A driver steers a tracked robot partly by a camera that looks down on it from above. This part carries that camera.

- Foot: a split clamp with a 20 mm bore, 24 mm high. Its middle is 153 mm above the floor, and it leans back 9 degrees.
- Top: a plastic cap with a 20.5 mm bore slips over the end and is held by an M3 bolt across it, 12 mm below the end. Cap and camera weigh about 50 g and add some 35 mm of height.
- The camera should sit at least 560 mm above the floor, and the whole robot must stay under 750 mm.
- The camera's lead, 2.4 mm thick, should run protected from clamp to cap.
- Take 20 g of shock when the robot drops off a step. The picture should not shake while driving.
- Quantity: 10 a year.

A lead that needs protection suggests a tube, and the clamp sets its outside at 20 mm. With a 1.5 mm wall it has a 17 mm bore, in which the lead passes beside the cap's bolt.

At 480 mm long, leaning 9 degrees from the clamp's lower edge, its end is 615 mm above the floor. The camera then sits at about 630 mm and the top at about 650, inside both limits.

Above the clamp 456 mm stand free. At 20 g the camera's 10 N and the tube's own 22 N bend it with about 10 N m, or 26 MPa. Stiffness is 8 N/mm at the tip, which puts the first vibration near 50 Hz if the clamp holds firm.

The stock is 6061-T6 tube, sawn to length and painted black. The only other work is one 3.4 mm cross hole, 12 mm from the end, for the cap's bolt, and deburring. The program draws the edges sharp; before painting, the inner edges of both ends and of the hole are broken by about 0.3 mm, so that they don't cut the lead.

The part in CadQuery (millimetres):

```python
"""Mast, drawn upright with its lower end at z = 0. On the robot that end is flush with the clamp's lower edge, 141 mm above the floor, and the tube leans back 9 degrees."""

import cadquery as cq

CLEAR = {2: 2.4, 2.5: 2.9, 3: 3.4, 4: 4.5, 5: 5.5, 6: 6.6}
MAST_D = 20
MAST_WALL = 1.5
MAST_L = 480

MAST_PIN = MAST_L - 12

tube = (
    cq.Workplane("XY")
    .circle(MAST_D / 2)
    .circle(MAST_D / 2 - MAST_WALL)
    .extrude(MAST_L)
)
pin_hole = (
    cq.Workplane("YZ", origin=(0, 0, MAST_PIN))
    .circle(CLEAR[3] / 2)
    .extrude(MAST_D, both=True)
)

result = tube.cut(pin_hole)
```
